The fork slides under a 150 g load and lifts it. It bolts to the front of a carriage plate, 56 mm wide and 70 mm tall, with M3 screws on the centre line 21 and 46 mm above the plate's lower edge. Two vertical grooves, 5.3 mm wide and 2.4 mm deep, lie 16 mm either side. A camera clipped over the top reaches up to 42 mm ahead of the plate. Loads are 100 mm deep and stand on feet 100 mm apart with 20 mm clear below. Lowered, the plate's lower edge is 22 mm above the floor. A 2 mm pad goes on top, and a slider with a 6.08 mm stem is pressed in from below, 127 mm ahead of the plate. The robot may be lifted by the fork, 18 N at its load centre, or hit a wall, 80 N on the tip. Ten are made a year.

Half the load's depth plus the camera's reach is 92 mm, so the load centre goes 100 mm ahead of the plate. The paddle is a disc 83 mm across, which passes between the feet. The arm is 4 mm thick and has its underside 13 mm below the plate's edge, so it runs 9 mm off the floor and with its pad tops out at 15 mm.

I print it in PLA, paddle on the bed and upright standing. The arm then bends along its layers: lifting the robot gives 18 x 93 / 149 = 11 MPa at its root. The upright bends across them, so it is 5 mm thick, and sees 18 x 97.5 / 219 = 8 MPa at the lower screw hole.

Two ribs 5 mm wide fit the carriage's grooves and keep the fork square, so the screws only clamp. The slider's hole is reamed to 6 mm. A 1 mm chamfer runs under the paddle's rim.

The model, in FreeCAD:

```python
"""Fork, raised. The carriage plate's front face is at y = -70 and its lower edge at z = 104; -y is ahead, and x = 0 is the centre line."""

import FreeCAD as App
import Part
from FreeCAD import Vector

M3_CLEAR = 3.4
SIDES = (1, -1)  # left, right
LEAD_IN = 0.3
GLIDE_Y = -197
GLIDE_STEM = 6
FORK_HALF = 28
ARM_Z, ARM_T = 91, 4
UPRIGHT_Y, UPRIGHT_T, UPRIGHT_TOP = -75, 5, 174
PADDLE_Y = -170
PADDLE_D = 83
PADDLE_EDGE = 1  # chamfer under the rim, which leads on to the glide
FORK_SEAM = 0.8  # the upright and the carriage meet in a vee
KEY_X, KEY_W, KEY_H = 16, 5, 2  # ribs that locate the fork
FORK_SCREWS = (125, 150)  # heights
PLATE_Y = UPRIGHT_Y + UPRIGHT_T


def block(x0, x1, y0, y1, z0, z1):
    return Part.makeBox(x1 - x0, y1 - y0, z1 - z0, Vector(x0, y0, z0))


def rod(d, z0, z1, x, y):
    return Part.makeCylinder(d / 2, z1 - z0, Vector(x, y, z0))


def chamfer_rear(shape, size):
    """Chamfer the full-height vertical edges at the back of the shape."""
    y = shape.BoundBox.YMax
    edges = [
        e for e in shape.Edges
        if all(abs(v.Y - y) < 0.01 for v in e.Vertexes)
        and abs(e.Vertexes[0].Z - e.Vertexes[-1].Z) > 1
    ]
    return shape.makeChamfer(size, edges)


side = [
    (PADDLE_Y, ARM_Z),
    (PLATE_Y, ARM_Z),
    (PLATE_Y, UPRIGHT_TOP),
    (UPRIGHT_Y, UPRIGHT_TOP),
    (UPRIGHT_Y, ARM_Z + ARM_T),
    (PADDLE_Y, ARM_Z + ARM_T),
]
outline = Part.makePolygon([Vector(-FORK_HALF, y, z) for y, z in side + side[:1]])
fork = Part.Face(outline).extrude(Vector(2 * FORK_HALF, 0, 0))
corner = Vector(0, UPRIGHT_Y, ARM_Z + ARM_T)
fork = fork.makeFillet(2, [e for e in fork.Edges if e.CenterOfMass.distanceToPoint(corner) < 0.01])
fork = chamfer_rear(fork, FORK_SEAM)

paddle = rod(PADDLE_D, ARM_Z + PADDLE_EDGE, ARM_Z + ARM_T, 0, PADDLE_Y)
rim = Part.makeCone(PADDLE_D / 2 - PADDLE_EDGE, PADDLE_D / 2, PADDLE_EDGE, Vector(0, PADDLE_Y, ARM_Z))
fork = fork.fuse(paddle.fuse(rim)).removeSplitter()
fork = fork.cut(rod(GLIDE_STEM, ARM_Z, ARM_Z + ARM_T, 0, GLIDE_Y))

keys = []
for s in SIDES:
    key = block(s * KEY_X - KEY_W / 2, s * KEY_X + KEY_W / 2, PLATE_Y, PLATE_Y + KEY_H, ARM_Z, UPRIGHT_TOP)
    keys.append(chamfer_rear(key, LEAD_IN))
fork = fork.multiFuse(keys).removeSplitter()

for z in FORK_SCREWS:
    fork = fork.cut(Part.makeCylinder(M3_CLEAR / 2, UPRIGHT_T, Vector(0, UPRIGHT_Y, z), Vector(0, 1, 0)))

result = fork
Part.show(result)
```
